Winged emblem panel for a toy robot's chest. It should spread from the middle toward both shoulders and be a separate colour from what's around it. Volume is 200,000 a year; drops from 850 mm mustn't loosen it.

Datum: x from the middle, z from the floor, d forward from the shell's parting plane. The chest shell's half width and depth are 39.6 and 31.8 at z 153, 35.4 and 31 at z 166, 35 and 28.8 at z 174, and 33.4 and 24 at z 181. A cover plate lies on it, with its face 1.2 mm above the shell; your panel goes on that plate.

A hexagonal boss, 37.2 mm across corners with two corners pointing sideways, stands through the plate at z 154.4 and rises to d 39. Holes of 2.6 mm run through plate and shell at x ±24, z 162.

A thin curved piece in its own colour is a plain job for moulded ABS, and it saves painting.

The panel is 1.1 mm thick and follows the plate at a distance of 0.1 mm, left for cement. It arches over the upper half of the hexagonal boss. Its window is about 37.8 mm across corners, so it clears the boss by at least 0.15 mm at each corner. Above the boss the narrowest place is still about 7 mm high, enough to keep both wings in one piece.

Two 2.4 mm pegs pass through the plate and 2.4 mm into the shell. They locate the panel on the shell itself and tie the layers together. Toward the sides the chest falls away steeply, and there a panel cut straight along the pull would run out to a feather edge. A slanting cut removes that edge.

The part in CadQuery (millimetres):

```python
"""Chest panel. X is the brief's x, Y its z (height from the floor) and Z its d (forward from the parting plane)."""

import math
import cadquery as cq

TRIM = 1.1  # plates that lie on a shell
CEMENT = 0.1  # bond line under them
DRAFT = 1
PEG_D = 2.4
CHEST_ROWS = [(87, 8, 6, 2.2), (88.5, 13, 12.5, 2.2), (92, 17, 18.5, 2.2), (100, 20.5, 23.5, 2.2), (108, 24, 24.6, 2.2), (116, 28.8, 24.6, 2.3), (123, 30.4, 24.8, 2.5),
              (129, 33.8, 26.8, 2.7), (135, 36.8, 29, 2.9), (145, 39.6, 31, 3), (153, 39.6, 31.8, 3), (160, 37.4, 31.7, 3.4), (166, 35.4, 31, 4), (174, 35, 28.8, 3.5), (181, 33.4, 24, 2.9),
              (186, 29.5, 19, 2.6), (189, 23.5, 16.2, 2.3), (191, 18.5, 15.2, 2.1), (192.7, 16.5, 14.8, 2.1)]
CHEST_PANEL = [(0, 152), (16, 153.5), (19, 154.8), (30, 158.4), (34, 166.6), (31.2, 179.6), (26.6, 183.2), (9.7, 177.8), (4.3, 183.2), (0, 183.2)]
PANEL_PEGS = [(24, 162), (-24, 162)]
HEX_Z = 154.4
HEX_R = 18.6


def tan(degrees):
    return math.tan(math.radians(degrees))


def both_sides(half):
    """A symmetric outline from its half on +x."""
    return [p for p in half if p[0]] + [(-x, y) for x, y in half[::-1] if x]


def inset(points, by):
    """An outline moved inward."""
    turn = math.copysign(1, sum(a[0] * b[1] - a[1] * b[0] for a, b in zip(points, points[1:] + points[:1])))
    out = []
    for a, b, c in zip(points[-1:] + points[:-1], points, points[1:] + points[:1]):
        u = cq.Vector(b[0] - a[0], b[1] - a[1], 0).normalized()
        v = cq.Vector(c[0] - b[0], c[1] - b[1], 0).normalized()
        way = (u + v) * (turn * by / (1 + u.dot(v)))
        out.append((b[0] - way.y, b[1] + way.x))
    return out


def prism(points, z0, z1, draft, r):
    """An outline at z0, with corners of radius r, that narrows by the draft on its way to z1."""
    wires = []
    for z, by in ((z0, 0), (z1, abs(z1 - z0) * tan(draft))):
        wire = cq.Wire.makePolygon([cq.Vector(x, y, z) for x, y in inset(points, by)], close=True)
        wires.append(wire.fillet2D(r, wire.Vertices()))
    return cq.Solid.makeLoft(wires, True)


def post(at, d, z0, z1, draft=0.65):
    """A round post or hole, d across at z0, that widens by the draft on its way to z1."""
    length = z1 - z0
    return cq.Solid.makeCone(d / 2, d / 2 + length * tan(draft), length, cq.Vector(*at, z0), cq.Vector(0, 0, 1))


def even(rows, count):
    """Rows at even steps, on curves that pass through the given ones and never overshoot them."""
    steps = [math.hypot(b[0] - a[0], max(abs(v - u) for u, v in zip(a[1:4], b[1:4]))) for a, b in zip(rows, rows[1:])]
    rates = [[(v - u) / h for u, v in zip(a, b)] for a, b, h in zip(rows, rows[1:], steps)]
    slopes = [rates[0], *([2 * p * q / (p + q) if p * q > 0 else 0 for p, q in zip(a, b)] for a, b in zip(rates, rates[1:])), rates[-1]]
    run, out = [sum(steps[:k]) for k in range(len(rows))], []
    for i in range(count):
        s = i * run[-1] / (count - 1)
        k = min(sum(start <= s for start in run), len(steps)) - 1
        t, h = (s - run[k]) / steps[k], steps[k]
        out.append([(1 + 2 * t) * (1 - t) ** 2 * a + t * (1 - t) ** 2 * h * p + t * t * (3 - 2 * t) * b + t * t * (t - 1) * h * q
                    for a, b, p, q in zip(rows[k], rows[k + 1], slopes[k], slopes[k + 1])])
    return out


def handle(fullness):
    """The handle of the cubic that draws a quarter of that fullness."""
    return (2 ** (-1 / fullness) - 0.5) / 0.375


def arch(poles):
    """Two cubics that meet smoothly halfway between the middle poles, as one edge."""
    a, b, c, d, e, f = poles
    return cq.Edge.makeSpline(
        [a, (c + d) * 0.5, f],
        tangents=[(b - a) * 3, (d - c) * 1.5, (f - e) * 3],
        parameters=[0, 1, 2],
        scale=False,
    )


def hull(rows, wall=0.0, count=12):
    """Half a smooth body along Y, through rows (y, x0, x1, depth, fullness, crown), from just under XY upward.
    With a wall it lies so far inside that skin (outside, if negative). Its sides and both ends have draft."""
    rows = even(rows, count)
    near = [(rows[max(k - 1, 0)], rows[min(k + 1, count - 1)]) for k in range(count)]
    flares = [[way * (b[i] - a[i]) / (b[0] - a[0]) for i, way in ((1, -1), (2, 1), (3, 1))] for a, b in near]
    heights = [row[0] + wall * math.sin(math.atan(sum(flare) / 3)) for row, flare in zip(rows, flares)]
    heights[0], heights[-1] = rows[0][0] + wall, rows[-1][0] - wall
    sections = []
    for k, ((y, x0, x1, depth, fullness, crown), flare, height) in enumerate(zip(rows, flares, heights)):
        left, right, top = (wall * math.hypot(1, m) - m * (height - y) for m in flare)
        x0, x1, depth, full = x0 + left, x1 - right, depth - top, handle(fullness)
        rise = full * depth
        lean0, lean1 = (tan(1.2) * (rise + 1) * math.hypot(1, m) for m in flare[:2])
        poles = [(x0, -1), (x0 + lean0, rise), (crown + (x0 + lean0 - crown) * full, depth), (crown + (x1 - lean1 - crown) * full, depth), (x1 - lean1, rise), (x1, -1)]
        tilt = tan(0.8) * (1 - 2 * k / (count - 1))
        poles = [cq.Vector(x, height + tilt * z, z) for x, z in poles]
        sections.append(cq.Wire.assembleEdges([arch(poles), cq.Edge.makeLine(poles[-1], poles[0])]))
    return cq.Solid.makeLoft(sections)


def centred(rows):
    return [(y, -half, half, depth, fullness, 0) for y, half, depth, fullness in rows]


def depth(body, x, y):
    """How high a body stands over a place."""
    line = cq.Edge.makeLine(cq.Vector(x, y, 0), cq.Vector(x, y, 60))
    return max(vertex.Z for vertex in line.intersect(body).Vertices())


def front_skin(wall):
    return hull(centred(CHEST_ROWS), wall, 26)


def plate(skin, lift, outline, pegs, reach=2.4):
    """A plate that lies on a skin, lift above it, trimmed to an outline, with pegs that reach into the shell."""
    shell = skin(0)
    under = cq.Workplane(obj=skin(-lift))
    for at in pegs:
        under = under.cut(cq.Workplane(obj=post(at, PEG_D, depth(shell, *at) - reach, 45, 0.5)))
    return cq.Workplane(obj=skin(-lift - TRIM)).intersect(cq.Workplane(obj=outline)).cut(under)


def hexagon_window():
    radius, height = HEX_R + 0.15, 45 - 24
    wider = radius + height * tan(DRAFT) / math.cos(math.radians(30))
    return (
        cq.Workplane("XY", origin=(0, HEX_Z, 24))
        .polygon(6, 2 * radius)
        .workplane(offset=height)
        .polygon(6, 2 * wider)
        .loft(ruled=True)
    )


def panel_hem():
    """Cuts off the feather edges where the panel's wings meet the chest's steep sides."""
    return cq.Workplane("YZ").polyline([(150, -2), (200, -2), (200, 10.6), (150, 30.8)]).close().extrude(60, both=True)


result = (
    plate(front_skin, 2 * CEMENT + TRIM, prism(both_sides(CHEST_PANEL), 10, 40, 0.7, r=1), PANEL_PEGS)
    .cut(hexagon_window())
    .cut(panel_hem())
)
```
